This plate closes the gear case of a robot's left wheel and carries its motor; the whole unit swings as the suspension arm. From the wheel's axle, with x forward along the gears, y up and z outward from the motor's face, it meets gear pins of 2 mm at x -20.8 and -39.4, a 370 motor at x -56.4 (centring boss 6.4, two M2.5 holes 17 apart, turned 12 degrees), a 4 mm pivot pin at (-47.9, -18.3), and the axle's bush, 8 by 4 mm. The case begins at z 2 and takes screws of 2.2 mm at (-11.4, ±15.9) and (-49.6, 14.0). A spring pulls forward with 5.2 N at (-54.1, 29.8), a jammed wheel loads the bush with about 14 N, and grease must stay inside; 100,000 a year. At full drop, 12 degrees down, the spring's ear also stops the arm against the chassis and works the lift switch.

Motor, axle and gear pins must keep their centres, so one moulded plate holds them all. ABS is stiff enough, and its 2 mm face follows the case's outline.

The spring pulls on an ear, 7 mm wide, that grows out of the same plate. About 16 mm of lever gives 5.2 × 16 = 83 N mm on a section modulus of 16 mm³, or 5.2 MPa. That is low enough for a load that never rests, though creep is to be tested. But if the corners at the ear's foot were sharp, the stress at the rear one, which the spring stretches, would at least double, to over 10 MPa. So both have a radius of 1 mm, which keeps it to about 8 MPa.

The bush is pressed into a boss of 11.4 mm with 0.08 mm of interference. Smaller bosses support the free ends of the gear pins, and their faces carry the gears endways. A curved lip, 1.8 mm high, enters the case round the largest gear; it locates the two halves and keeps the grease in at that end. Along the idlers and the motor only flat faces meet, 1.7 mm wide, with no screw at the lower rear; whether grease creeps out there is to be tested. The motor's boss centres in a 6.5 mm hole. All of this draws straight out of a two-part mould.

CAD program (build123d, mm):

```python
"""Left motor plate. Lid of the gear case; it carries the motor and the ear for the spring.

Drawn with y up, as a right plate; the last line mirrors it, so in the finished left plate y points down.
"""

import math
from build123d import *

SIDES = (1, -1)  # left, right
WALL = 2
DRAFT = 1
RIB_DRAFT = 0.6
CORNER_R = WALL / 2  # inside corners at the ear's foot
BUSH_PRESS = 0.08
SMALL_CLEAR = 2.4
SMALL_BOSS = 4.6
AXLE_X = -7
WHEEL_R = 31.5
TRAIN_TILT = 8
STAGES = ((0.8, 40, 12), (0.6, 50, 12), (0.5, 56, 12))  # module, wheel, pinion, from the axle to the motor
LAYERS = ((11.2, 17.2), (6.3, 10.8), (2.4, 5.9))  # faces of the three wheels
SHIFT = 0.3  # profile shift of the pinions
CENTRES = [-sum(m * (a + b) / 2 for m, a, b in STAGES[:k]) for k in range(4)]  # axle, two idlers, motor
GEAR_PIN = 2
GEAR_PIN_Z = (3.7, -1)
AXLE_D = 6
BUSH_D = 8
BUSH_L = 4
MOTOR_D = 24.4
MOTOR_HOLES = 17
MOTOR_TURN = 12  # the socket on the board at the motor's rear end leans back, clear of the nearest case screw
PIVOT = (-57, 20)
PIVOT_D = 4
PIVOT_EYE = 8.6
EAR_W, ARM_SPRING_Z = 7, 68.5


def polar(r, angle):
    return r * math.cos(math.radians(angle)), r * math.sin(math.radians(angle))


def swung(point, angle, about=(0, 0)):
    """A point in a plane, turned anticlockwise."""
    c, s = polar(1, angle)
    x, y = point[0] - about[0], point[1] - about[1]
    return about[0] + c * x - s * y, about[1] + s * x + c * y


def paired(point):
    return [(point[0], s * point[1]) for s in SIDES]


def plan(points, r=0):
    """A polygon with rounded corners."""
    area = sum(a[0] * b[1] - a[1] * b[0] for a, b in zip(points, [*points[1:], points[0]]))
    with BuildSketch() as outline:
        Polygon(*(points if area > 0 else points[::-1]), align=None)
        if r:
            fillet(outline.vertices(), r)
    return outline.sketch


def oblong(x0, x1, y0, y1, r=0):
    return plan([(x0, y0), (x1, y0), (x1, y1), (x0, y1)], r)


def disc(at, d):
    with BuildSketch() as outline:
        with Locations(at):
            Circle(d / 2)
    return outline.sketch


def prism(sketch, z0, z1, draft=DRAFT):
    """The sketch at height z0, drawn to z1; it narrows on the way by the draft."""
    solid = Solid.extrude(sketch.faces()[0].moved(Location((0, 0, z0))), (0, 0, z1 - z0))
    if not draft:
        return solid
    sides = [f for f in solid.faces() if abs(f.normal_at().Z) < 0.5]
    return solid.draft(sides, Plane((0, 0, z0), z_dir=(0, 0, z1 - z0)), draft)


def block(x0, x1, y0, y1, z0, z1, r=0, draft=DRAFT):
    return prism(oblong(x0, x1, y0, y1, r), z0, z1, draft)


def post(at, d, z0, z1, draft=RIB_DRAFT):
    """A boss or core pin of diameter d at z0, narrowing toward z1."""
    base, high = Plane((*at, z0), z_dir=(0, 0, z1 - z0)), abs(z1 - z0)
    if not draft:
        return Solid.make_cylinder(d / 2, high, base)
    return Solid.make_cone(d / 2, d / 2 - high * math.tan(math.radians(draft)), high, base)


def hole(at, d, z0, z1):
    return post(at, d, z0, z1, 0)


def seat(at, d, z0, z1, lead=0.3, drawn=0):
    """A straight bore from its mouth at z0 to z1, with a lead-in; its first stretch may be drawn, so that the core lets go."""
    way, mouth = math.copysign(1, z1 - z0), leaning(d / 2, drawn, 0)
    entry = [(mouth, z0 + way * lead), (d / 2, z0 + way * drawn)] if drawn else [(d / 2, z0 + way * lead)]
    return turned([(0, z0), (mouth + lead, z0), *entry, (d / 2, z1), (0, z1)], at)


def turned(profile, at=(0, 0)):
    """A profile of (radius, height) revolved about an upright axis."""
    return Solid.revolve(Plane.XZ * plan(profile).faces()[0], 360, Axis.Z).moved(Location((*at, 0)))


def handed(part, side):
    if side > 0:
        return part
    with BuildPart() as twin:
        add(part.mirror(Plane.XZ))
    return twin.part


def leaning(r, z0, z, draft=RIB_DRAFT):
    """The radius at z of a drafted wall that has the radius r at z0."""
    return r - (z - z0) * math.tan(math.radians(draft))


CHAMBER_R = [m * (a / 2 + 1 - SHIFT) + 0.7 for m, a, _ in STAGES]
CASE_WALL = 1.7
THRUST_Z = (LAYERS[1][0] - 0.1, LAYERS[2][0] - 0.15, LAYERS[1][1] + 0.35)  # faces under the two idlers, and over the first


def in_module(x, z):
    """A point of the robot's side view in a wheel module's coordinates."""
    return swung((x - AXLE_X, z - WHEEL_R), TRAIN_TILT)


def waist(a, ra, b, rb):
    """The point at ra from a and rb from b, left of the way from a to b."""
    d = math.dist(a, b)
    angle = math.degrees(math.atan2(b[1] - a[1], b[0] - a[0]) + math.acos((ra ** 2 + d ** 2 - rb ** 2) / (2 * ra * d)))
    return a[0] + polar(ra, angle)[0], a[1] + polar(ra, angle)[1]


def web(a, ra, b, rb):
    """What lies between two circles and their outer tangents."""
    way, spread = math.degrees(math.atan2(b[1] - a[1], b[0] - a[0])), math.degrees(math.acos((ra - rb) / math.dist(a, b)))
    return plan([swung((x + r, y), way + s * spread, (x, y)) for (x, y), r, s in ((a, ra, 1), (b, rb, 1), (b, rb, -1), (a, ra, -1))])


MOTOR_SCREWS = [swung(at, MOTOR_TURN, (CENTRES[3], 0)) for at in paired((CENTRES[3], MOTOR_HOLES / 2))]
CASE_SCREWS = [*paired(waist((CENTRES[1], 0), CHAMBER_R[1] + 2.3, (0, 0), CHAMBER_R[0] + 2.3)), waist((CENTRES[3], 0), MOTOR_D / 2 + 3.4, (CENTRES[2], 0), CHAMBER_R[2] + 2.3)]


def chamber_plan(by=0):
    """The wall runs out on a tangent to each side of the pivot's eye."""
    eye, idler = in_module(*PIVOT), (CENTRES[2], 0)
    with BuildSketch() as outline:
        add([disc((x, 0), 2 * (r + by)) for x, r in zip(CENTRES, CHAMBER_R)])
        with Locations((CENTRES[3], 0)):
            SlotCenterToCenter(MOTOR_HOLES, 2 * (4 + by), rotation=90 + MOTOR_TURN)
        add(oblong(CENTRES[3], CENTRES[2], -MOTOR_HOLES / 2 - by, MOTOR_HOLES / 2 + by))
        add([web(eye, PIVOT_EYE / 2 - CASE_WALL + by, at, r + by) for at, r in ((idler, CHAMBER_R[2]), (MOTOR_SCREWS[1], 4))])
        add(disc(eye, PIVOT_EYE), mode=Mode.ADD if by else Mode.SUBTRACT)
    return outline.sketch


def case_plan():
    with BuildSketch() as outline:
        add([chamber_plan(CASE_WALL), *(disc(at, SMALL_BOSS + 1) for at in CASE_SCREWS)])
    return outline.sketch


hand = -1

x0, x1, top = PIVOT[0] - EAR_W / 2, PIVOT[0] + EAR_W / 2, ARM_SPRING_Z + 3.5
with BuildPart() as plate:
    with BuildSketch():
        add([case_plan(), plan([in_module(*p) for p in ((x0, 45), (x1, 45), (x1, top), (x0, top))], 2)])
        add([disc(in_module(PIVOT[0] + 0.6, ARM_SPRING_Z), 2.2), disc(in_module(*PIVOT), PIVOT_D + 0.15), disc((CENTRES[3], 0), 6.5)], mode=Mode.SUBTRACT)
        add([disc(at, 2.7) for at in MOTOR_SCREWS] + [disc(at, SMALL_CLEAR) for at in CASE_SCREWS], mode=Mode.SUBTRACT)
    extrude(amount=WALL)
    flanks = [Edge.make_line((*in_module(x, 45), 0), (*in_module(x, ARM_SPRING_Z), 0)) for x in (x0, x1)]
    # where the ear's flanks leave the case's outline; the spring always stretches the rear corner
    fillet(plate.edges().filter_by(Axis.Z).filter_by(lambda e: min(e.distance_to(f) for f in flanks) < 0.01), CORNER_R)
    lip = turned([(CHAMBER_R[0] - 1.3, WALL), (CHAMBER_R[0] - 0.12, WALL), (CHAMBER_R[0] - 0.3, WALL + 1.8), (CHAMBER_R[0] - 1.25, WALL + 1.8)])
    add(lip & block(-8, 30, -30, 30, 0, 9, draft=0))  # locates the case, and keeps the grease in at this end
    add([post((0, 0), 11.4, WALL, 5, DRAFT), post((CENTRES[1], 0), 4.6, WALL, THRUST_Z[0]), post((CENTRES[2], 0), 4.8, 0, -2.2, 3),
         hole((CENTRES[2], 0), 4.6, WALL, THRUST_Z[1])])
    add([seat((0, 0), BUSH_D - BUSH_PRESS, 0, BUSH_L), hole((0, 0), AXLE_D + 0.6, 0, 5)], mode=Mode.SUBTRACT)  # inner bush
    add([seat((x, 0), GEAR_PIN + 0.05, mouth, z - 0.2, 0.2) for x, z, mouth in zip(CENTRES[1:], GEAR_PIN_Z, THRUST_Z)], mode=Mode.SUBTRACT)

result = handed(plate.part, hand)
```
